Design the body of a 2U battery module, 30 kg complete, for indoors at 0 to 40 °C; 4,000 a year. Millimetres: x from mid-width, y from its front edge, z from its underside.

- Rack opening: 450 x 88.9. Side brackets, 2 thick, M5x8: y 32, z 7/17/67.5/77.5; y 82, z 7/77.5; y 217/267, z 7/65.5/77.5. Foot, M4: y 401, z 65.5.
- Two 11 kg cartridges slide in from the front: sides x ±209, tops z 67.6. On edge, they may lift 2.
- Permanent inside: divider at x 0, bulkhead at y 345, runners on both walls.
- Front frame, rivets: y 12.5, z 13.5/70.5.
- Rear panel, M3: y 452, z 16.5/67.5; outside y 468.
- Top cover, 0.9 thick, M3: x ±208.5, y 8.5/234/459.5.
- Battery cover, M4 hand screw: x 0, z 9.
- Standoffs (x,y): (203,413) (203,362) (158,413) (158,362) (21,413) (21,376) (44,427) (21,450) (73,450) (151,438).
- Earth studs: (4,434) (-100,370) (-130,370).

The body carries two 11 kg cartridges and takes brackets, covers and boards. It is 1.2 mm steel DC01, turret punched and bent; 4,000 a year would not repay dies for a panel this large. Divider, bulkhead and runners are spot welded in before powder coating.

One U-shaped pan makes floor and walls. At 432 mm wide, plus two 2 mm brackets, it leaves 7 mm a side in the rack for screw heads. The walls turn in at the top to seat the cover.

The bare sheet would hold only 1.5 turns of an M5 thread. Each M5 hole therefore has a collar 1.5 mm high, which gives just over three.

Between y 15 and 343 the top flanges run on to x ±190 and turn down to z 69.5. That is 1.9 mm above the cartridges, so they stay down when the case stands on edge.

A 10.9 mm wide tab bends up at the front for the hand screw. Wall rivets and screws lie in countersinks, which keeps the sides flat.

CAD program (CadQuery, mm):

```python
"""Base. Here y = 0 lies 32 mm in front of its front edge, so each y is 32 more than in the brief."""

import cadquery as cq

WIDTH, HEIGHT, DEPTH = 432, 85.5, 500
T, THIN = 1.21, 0.91  # 18 and 20 gauge, bent at a radius of one thickness
FRONT = 32  # where the steel begins
WALL_X, WALL_H = WIDTH / 2 - T, HEIGHT - THIN
LIP = 14
BRACKET_HOLES = ([(64, z) for z in (7, 17, 67.5, 77.5)] + [(114, z) for z in (7, 77.5)]
                 + [(y, z) for y in (249, 299) for z in (7, 65.5, 77.5)])  # for M5x8 through a bracket of 2; 7 deep to the cartridge
FOOT_HOLE = (433, 65.5)  # M4
COLLAR_H = {3: 1.1, 4: 1.3, 5: 1.5}  # by thread, as high as the hole's metal gives
RIVETS = [(44.5, 13.5), (44.5, 70.5)]
REAR_SCREWS = [(484, 16.5), (484, 67.5)]
TOP_X, TOP_Y = 208.5, (FRONT + 8.5, (FRONT + DEPTH) / 2, DEPTH - 8.5)  # top screws
HEAD = 4.6  # small countersunk heads
BLOCK_L = 151
PAD_T = 3
TRAY_Y = 69.5
TRAY_L, EAR_GAP = 2 * BLOCK_L + PAD_T + 2 * THIN, 0.2
BULKHEAD_Y = TRAY_Y + TRAY_L + EAR_GAP + THIN
RAIL_Z = 69
HAND_SCREW = (0, 9)
DUCT_POST = 10
DIVIDER_W = DUCT_POST + THIN
CHARGER_AT = (208, 450)  # turned by 180 degrees
CHARGER_HOLES = [(5, 5), (5, 56), (50, 5), (50, 56), (187, 5), (187, 42)]
MANAGER_AT = (16, 454)
MANAGER_HOLES = [(28, 5), (5, 28), (57, 28), (135, 16)]
FLOOR_STUDS = [(4, 466), (-100, 402), (-130, 402)]  # earth: bond to the rear panel, DC socket, DC cord


def block(x, y, z):
    """A box between the given faces."""
    size = [b - a for a, b in (x, y, z)]
    return cq.Workplane("XY").box(*size, centered=False).translate((x[0], y[0], z[0]))


def collars(body, face, places, d):
    """Extruded and tapped holes; face is the workplane that the collars rise from."""
    collar = face.pushPoints(places).circle((d + T) / 2).extrude(COLLAR_H[d])
    hole = face.pushPoints(places).circle(d / 2).extrude(T, both=True)
    return body.union(collar).cut(hole)


def countersinks(body, face, places, d=3.4):
    return body.copyWorkplane(face).pushPoints(places).cskHole(d, HEAD, 90, depth=T)


def swapped(points):
    """Places (y, z) as (z, y), for the ZY plane."""
    return [(z, y) for y, z in points]


lip, tab = WIDTH / 2 - 26, DIVIDER_W / 2
length = (FRONT, DEPTH)
opening = WIDTH / 2 - LIP

# folded channel, open at the top
base = (
    block((-WIDTH / 2, WIDTH / 2), length, (0, WALL_H)).edges("|Y").fillet(2 * T)
    .cut(block((-WALL_X, WALL_X), length, (T, WALL_H - T)).edges("|Y").fillet(T))
    .cut(block((-opening, opening), length, (WALL_H / 2, WALL_H)))
)

# lips keep the cartridges down
rail_y = (FRONT + LIP + 1, BULKHEAD_Y - 2)
rail = (
    block((lip - T / 2, TOP_X), rail_y, (RAIL_Z + 0.5, WALL_H))
    .edges("<X and >Z").fillet(2 * T)
    .cut(block((lip + T / 2, TOP_X), rail_y, (RAIL_Z + 0.5, WALL_H - T))
         .edges("<X and >Z").fillet(T))
)
base = base.union(rail).union(rail.mirror("YZ"))

# tab for a hand screw
base = base.cut(block((-tab - 3, tab + 3), (FRONT, FRONT + 5), (0, T)))
base = base.union(
    block((-tab, tab), (FRONT, FRONT + 6), (0, 13.8))
    .edges("<Y and <Z").fillet(2 * T)
    .cut(block((-tab, tab), (FRONT + T, FRONT + 6), (T, 13.8))
         .edges("<Y and <Z").fillet(T))
)
base = collars(base, cq.Workplane("ZX", origin=(0, FRONT + T, 0)), [HAND_SCREW[::-1]], 4)

# side walls, from the inside
left = cq.Workplane("YZ", origin=(-WALL_X, 0, 0))
right = cq.Workplane("ZY", origin=(WALL_X, 0, 0))
for places, d in ((BRACKET_HOLES, 5), ([FOOT_HOLE], 4)):
    base = collars(base, left, places, d)
    base = collars(base, right, swapped(places), d)

# top screws, with collars pointing down
base = collars(base, cq.Workplane("YX", origin=(0, 0, WALL_H - T)),
               [(y, s * TOP_X) for s in (-1, 1) for y in TOP_Y], 3)

# side walls, from the outside
base = countersinks(base, cq.Workplane("YZ", origin=(WIDTH / 2, 0, 0)), RIVETS + REAR_SCREWS)
base = countersinks(base, cq.Workplane("ZY", origin=(-WIDTH / 2, 0, 0)), swapped(RIVETS + REAR_SCREWS))

# floor
board_holes = ([(CHARGER_AT[0] - x, CHARGER_AT[1] - y) for x, y in CHARGER_HOLES]
               + [(MANAGER_AT[0] + x, MANAGER_AT[1] + y) for x, y in MANAGER_HOLES])
for places, d in ((board_holes, 4.2), (FLOOR_STUDS, 4)):
    base = base.cut(cq.Workplane("XY").pushPoints(places).circle(d / 2).extrude(T, both=True))

result = base
```
